Outside a router's side beam runs a trough, 98 mm wide, in which a cable chain rolls. One end of it needs an arm from the beam, 300 a year. Take the centre of the beam's underside as the datum. The beam is 38 mm wide and 152 mm high, its inner face is free here, and an M8 T-slot runs along the datum line. The trough's floor has its underside 82 mm below the datum and its centre line 159 mm outboard, with M6 screws 19 mm to each side of that line and nuts below. The arm carries about 100 N at the trough's centre and must not droop as the chain rolls.

The load hangs 159 mm outside the slot and makes 16 N m, while all the beam's screws stand in one line. Held only by a flange under the beam, the arm would pry on the beam's inner edge, 19 mm from the screws, and pull 940 N on them. So the web runs up the beam's inner face as a heel, 80 mm above the underside. The load presses the heel against the beam, with about 200 N at its top.

It is one piece of 4 mm steel, laser-cut, folded and powder coated. A 64 mm deep top flange takes two M8 screws, 26 mm apart along the slot. A second flange, 42 mm deep, is the trough's seat, with two 6.6 mm holes. It starts 10 mm outside the beam, and small notches free both bends from the web.

CAD program (build123d, mm):

```python
"""Near trough arm.

x points outboard, y along the beam and z up. The centre of the beam's underside, the brief's datum, lies at x = 793, z = 832.
"""

from math import dist
from build123d import *

CELL = 38  # slot pitch
BEAM_IN = 774  # inner face of a side beam
BEAM_X, BEAM_OUT = BEAM_IN + CELL / 2, BEAM_IN + CELL
BED_Z = 832  # underside of the side beam
FRAME_T = 4
TROUGH_X = 952
TROUGH_Z = 752
TROUGH_W = 98
TROUGH_T = 2
ARM_HOLES = (24, 50)
FRAME_EARTH = (835, FRAME_T, 716)
Y = Vector(0, 1, 0)
Z = Vector(0, 0, 1)
CUT = Mode.SUBTRACT
CLEAR = {3: 3.4, 4: 4.5, 5: 5.5, 6: 6.6, 8: 9, 12: 13.5}


def at(point, z=Z, x=None):
    """A place whose z axis points along z."""
    return Plane(origin=point, z_dir=z, x_dir=x).location


def row(count, pitch, middle=0):
    return [middle + pitch * (k - (count - 1) / 2) for k in range(count)]


def outline(corners, plane=Plane.XY):
    """A polygon; a third number at a corner is its radius."""
    with BuildSketch(plane) as sketch:
        Polygon(*[c[:2] for c in corners], align=None)
        for radius in {c[2] for c in corners if len(c) > 2}:
            spots = [c[:2] for c in corners if c[2:] == (radius,)]
            fillet([v for v in sketch.vertices() if any(dist((v.X, v.Y), s) < 1e-4 for s in spots)], radius)
    return sketch.sketch


def along_y(corners, y0, y1, mode=Mode.ADD):
    extrude(outline(corners, Plane.XZ.offset(-y0)), y1 - y0, dir=Y, mode=mode)


def oblong(u0, u1, v0, v1, *radius):
    return [(u0, v0, *radius), (u1, v0, *radius), (u1, v1, *radius), (u0, v1, *radius)]


def bosses(points, way, d, length, mode=Mode.ADD):
    with Locations(*[at(p, way) for p in points]):
        Cylinder(d / 2, length, align=(Align.CENTER, Align.CENTER, Align.MIN), mode=mode)


def holes(points, way, d, depth):
    bosses(points, way, d, depth, CUT)


def flange(a, b, out, up, t, shape, r=None):
    """A square bend that starts at the edge a-b of the outer face, and its flange.

    shape is the flange's height, or its free corners (along the edge, height) from b back to a.
    """
    a, b, r = Vector(a), Vector(b), r or t
    length, way, root = (b - a).length, (b - a).normalized(), r + t
    corners = shape if isinstance(shape, list) else [(length, shape, 3), (0, shape, 3)]
    plane = lambda origin: Plane(origin=origin, x_dir=way, z_dir=way.cross(up))
    revolve(outline(oblong(0, length, 0, t), plane(a)), Axis(a + up * root, out.cross(up)), 90)
    extrude(outline([(0, root), (length, root), *corners], plane(a + out * r)), t, dir=out)


heel = [(BEAM_IN, 912), (BEAM_IN - 12, 912, 5), (BEAM_IN - 32, 820, 5)]

root = 2 * FRAME_T
top, seat, start, tip = BED_Z - root, TROUGH_Z - TROUGH_T - root, BEAM_OUT + 10, TROUGH_X + TROUGH_W / 2
inner = BEAM_IN + FRAME_T
with BuildPart() as arm:
    along_y([(inner, top), (inner, top - 6), (BEAM_IN, top - 6), *heel, (BEAM_IN, 692, 5), (850, 692), (tip, 722, 5), (tip, seat), (start, seat),
             (start, seat - 6), (BEAM_OUT, seat - 6), (BEAM_OUT, top)], 0, FRAME_T)
    flange((inner, 0, top), (BEAM_OUT, 0, top), Z, Y, FRAME_T, 64)
    flange((start, 0, seat), (tip, 0, seat), Z, Y, FRAME_T, 42)
    holes([(BEAM_X, y, BED_Z) for y in ARM_HOLES], -Z, CLEAR[8], FRAME_T)
    holes([(x, ARM_HOLES[0], seat + root) for x in row(2, CELL, TROUGH_X)], -Z, CLEAR[6], FRAME_T)
    if not heel:
        holes([FRAME_EARTH], -Y, 4, FRAME_T)

result = arm.part
```
